The front casters of a rollator swivel on a ball bearing in the top of a moulded fork, and that bearing is open to rain from above. Design a cover for it.

Heights are from the fork's shoulder, which is about 46 mm across. A round boss, 40 mm in diameter, rises 6.5 mm from it, and the bearing lies flush with its top. Around the boss's foot the shoulder has an open groove, out to 43.6 mm diameter, that collects dirt. A steel spacer, 20 mm in diameter, comes up through the middle and stands still while fork and cover turn. The frame begins at 15.5 mm. The cover carries nothing, but has to stay put over rough paving. 6,000 a year.

Nothing loads this cover, so it can hold by its own stretch. It is moulded in EPDM with a 39.5 mm bore, about half a millimetre under the boss, and is pushed on by hand.

The skirt goes down to the shoulder and is 46 mm across, so it closes the groove round the boss and ends flush with the fork. Inside it is 7 mm deep. That keeps the 2 mm top half a millimetre above the bearing, where it can't rub on the inner ring.

The hole in the middle is 21 mm, which leaves 0.5 mm all round the standing spacer: small enough to turn away most splashes, and no drag on the swivel. At 9 mm high the cap stays 6.5 mm below the frame. The upper edge is rounded at 3 mm.

The part in CadQuery (millimetres):

```python
"""Fork cap. Stretched over the fork's boss, clear of the steel spacer in the middle."""

import cadquery as cq

FORK_BOSS = 40

# A round body about z, from its half section (r, z).
cap = (
    cq.Workplane("XZ")
    .polyline([
        (10.5, 9),
        (22.7, 9),
        (23, 0),
        (FORK_BOSS / 2 - 0.25, 0),
        (FORK_BOSS / 2 - 0.36, 7),
        (10.5, 7),
    ])
    .close()
    .revolve(360, (0, 0, 0), (0, 1, 0))
    .faces(">Z")
    .edges(cq.selectors.RadiusNthSelector(-1))
    .fillet(3)
)

result = cap
```
